A pinion is held against the shoulder of its motor shaft by one screw in the shaft's end. This part passes the screw's force to the pinion.

- The pinion offers a ring-shaped seat at the bottom of a 45 mm recess. Inside the seat is a 35 mm bore, cut on one side by a 10 mm keyway.
- The shaft ends 2 mm below the seat and must not be touched.
- The screw is M12, with an 18 mm head, 12 mm high, tightened to about 40 kN.
- From the seat to the casting above the head there are 29 mm.
- The motor reverses thousands of times a day, in grease.
- 500 are needed a year.

This is a small, heavily loaded plate. The head presses near the middle, and the seat carries only the rim, at a mean radius of 20 mm. Across a diameter the bending moment is about 40 kN / π × 12 mm = 150 N m.

At 10 mm thick, with a 13.5 mm hole, the section of 508 mm³ sees about 300 MPa. Mild steel would dish and let the screw go slack, and at 5 mm the stress would be four times as high. So it is turned from 42CrMo4 bar as sold, at about 30 HRC, which bears this without heat treatment.

The outside is 44 mm, which drops into the recess with 0.5 mm all round and covers the seat. Washer and head together take 22 of the 29 mm. The edges are chamfered by 0.5 mm.

The model, in CadQuery:

```python
"""Turret end washer."""

import cadquery as cq

LEAD_IN = 0.5
CLEARANCE = {3: 3.4, 4: 4.5, 5: 5.5, 6: 6.6, 8: 9, 10: 11, 12: 13.5, 16: 17.5, 20: 22}
MAIN_MOTOR = dict(side=174, flange=18, corner=52, brake=210, black=245, red=258, cap=30, spigot=114.3, circle=200, bolt=12, shaft=35, out=79, collar=45)

J1_WASHER_T = 10

result = (
    cq.Workplane("XY")
    .circle(44 / 2)
    .circle(CLEARANCE[MAIN_MOTOR["bolt"]] / 2)
    .extrude(J1_WASHER_T)
    .edges("%CIRCLE")
    .chamfer(LEAD_IN)
)
```
